An M8 inductive switch must see when a gripper jaw reaches its set position. Design the small target that rides in the jaw and can be shifted along it.

Heights are from the robot face and radii from the central axis, in mm, with the jaw closed. The jaw is steel, with its underside at z 42. Its pocket is 7.8 wide, runs from radius 20 to 34.5 and is closed above at z 45.9. Beyond radius 34.5 the jaw has a solid end wall. An M2 adjusting spindle runs radially through the pocket at z 43.8, 1.8 to one side of the middle.

The switch looks up at radius 32 from z 39.8, and the fixed floor round it is at z 40.3. The jaw travels 6 outward. The target carries no load beyond its own inertia, in grease and some coolant mist. The yearly need is 1,200.

An inductive switch sees steel best, and this piece is mostly a tapped block, so it is milled from free-cutting 11SMnPb30 flat bar and blackened.

The block is 7.6 mm wide, which leaves 0.1 mm a side in the pocket; the pocket's walls keep it from turning with the spindle. It is 3 mm long, all of it M2 thread, and stops 0.1 mm under the pocket's roof.

The jaw is steel too, so the switch must see the target well before the jaw. A flag hangs below the block, from z 40.6 to 41.8. That puts it 0.8 mm from the switch, 0.3 mm above the floor and 0.2 mm under the jaw. The flag is 3 mm long and reaches 2 mm past the block's outer face, so it covers the switch's axis with the jaw closed while the block stays 2 mm short of the pocket's end wall.

The part in CadQuery (millimetres):

```python
"""Switch cam. The outer face of its block lies at x = 0."""

import cadquery as cq

JAW_Z = 42
CAM_L, CAM_W, CAM_TOP = 3, 7.6, 45.8
FLAG_L, FLAG_REACH, FLAG_Z, FLAG_TOP = 3, 2, 40.6, 41.8  # the flag hangs under the jaw, and reaches out below its end wall
CAM_SCREW_Y, CAM_SCREW_Z = 1.8, 43.8

heel = FLAG_REACH - FLAG_L
cam = (
    cq.Workplane("XZ")
    .polyline([
        (heel, FLAG_Z), (FLAG_REACH, FLAG_Z), (FLAG_REACH, FLAG_TOP), (0, FLAG_TOP), (0, CAM_TOP), (-CAM_L, CAM_TOP), (-CAM_L, JAW_Z), (heel, JAW_Z),
    ])
    .close()
    .extrude(CAM_W / 2, both=True)
    .copyWorkplane(cq.Workplane("YZ"))
    .pushPoints([(CAM_SCREW_Y, CAM_SCREW_Z)])
    .hole(2, CAM_L)
)

result = cam
```
